- Coloured face for a controller, fitted round its sockets and switches.
- Datum: centre of the case's flat front, 156.3 x 25.5 mm; u lengthwise, v across.
- First opening in the case: u = -72.15 to -26.85, v = -3.5 to 6.3.
- Second opening: u = -24.7 to 72.2, upper edge v = 6.3. Its lower edge steps through v = -2 to u = -10.8; -7.1 to 4; -0.5 to 24.05; -2 to 30.4; -8.9 to 42.4; then -9.5 to the end.
- Plugs and levers pass through the openings and must not catch.
- Indoors, 0 to 40 °C, wiped and touched often.
- 1,200 a year.

A film is enough here, because the case behind it carries every load. I use self-adhesive PET, 0.3 mm thick, which stands up to wiping. A milled steel die cuts the outline and both openings in one stroke, so the stepped edge costs no extra work per piece. A bent steel rule, about 0.7 mm thick, cannot follow the 0.6 mm step at u = 42.4.

The film is 155 x 23.6 mm. It stops 0.65 mm short of the flat's ends and 0.95 mm short of its long sides, so a slightly crooked sticker does not run over the case's rounded edges and lift. The corners have a 1 mm radius for the same reason.

The openings match those in the case, so a film laid slightly off true overhangs an edge. It must therefore go on after the case is fitted, over the PIO header, with its latches shut, and the terminal block. These stand 3 and 1 mm proud of the front and leave the film 0.4 mm of play each way, the same as round every other socket, so it cannot reach over a socket and catch a plug or lever. The narrowest places are the 2.15 mm bar between the openings and a 2.3 mm strip below the deepest step. Both are supported by the case once the film is down.

The model, in OpenSCAD:

```openscad
// Front overlay.

$fn = 96;
eps = 0.01;

BODY_R = 1;
BOARD_T = 1.6;
BASE_W = 23;
OVERLAY = [155, 23.6, 0.3];
STANDOFF_L = 4;
BOARD_V = BASE_W / 2 - STANDOFF_L - BOARD_T;  // the face that carries the parts

// middle along u, width, height off the board
PIO = [-49.5, 44.5, 9];
SOCKETS = [
    [-20.8, 7, 7.5],     // address
    [-14, 4.5, 7.5],     // mode
    [-3.4, 14, 12.6],    // serial
    [14.2, 18, 6],       // encoder
    [26.7, 4.5, 7.5],    // release
    [36, 10.4, 14.4],    // motor
    [57.3, 29, 15],      // terminal
];
WINDOW_PLAY = 0.4;

// An opening from u0 to u1 for parts of this height off the board.
module opening(u0, u1, height) {
    translate([u0, BOARD_V - height - WINDOW_PLAY])
        square([u1 - u0, height + 2 * WINDOW_PLAY]);
}

// The opening in the front for these neighbouring sockets and switches.
module window(parts) {
    for (p = parts)
        opening(p[0] - p[1] / 2 - WINDOW_PLAY, p[0] + p[1] / 2 + WINDOW_PLAY, p[2]);

    // between neighbours the window is as high as the lower one
    if (len(parts) > 1)
        for (i = [0 : len(parts) - 2])
            opening(parts[i][0], parts[i + 1][0], min(parts[i][2], parts[i + 1][2]));
}

module overlay() {
    difference() {
        linear_extrude(OVERLAY[2])
            offset(r = BODY_R)
                square([OVERLAY[0] - 2 * BODY_R, OVERLAY[1] - 2 * BODY_R], center = true);

        translate([0, 0, -eps])
            linear_extrude(OVERLAY[2] + 2 * eps) {
                window([PIO]);
                window(SOCKETS);
            }
    }
}

overlay();
```
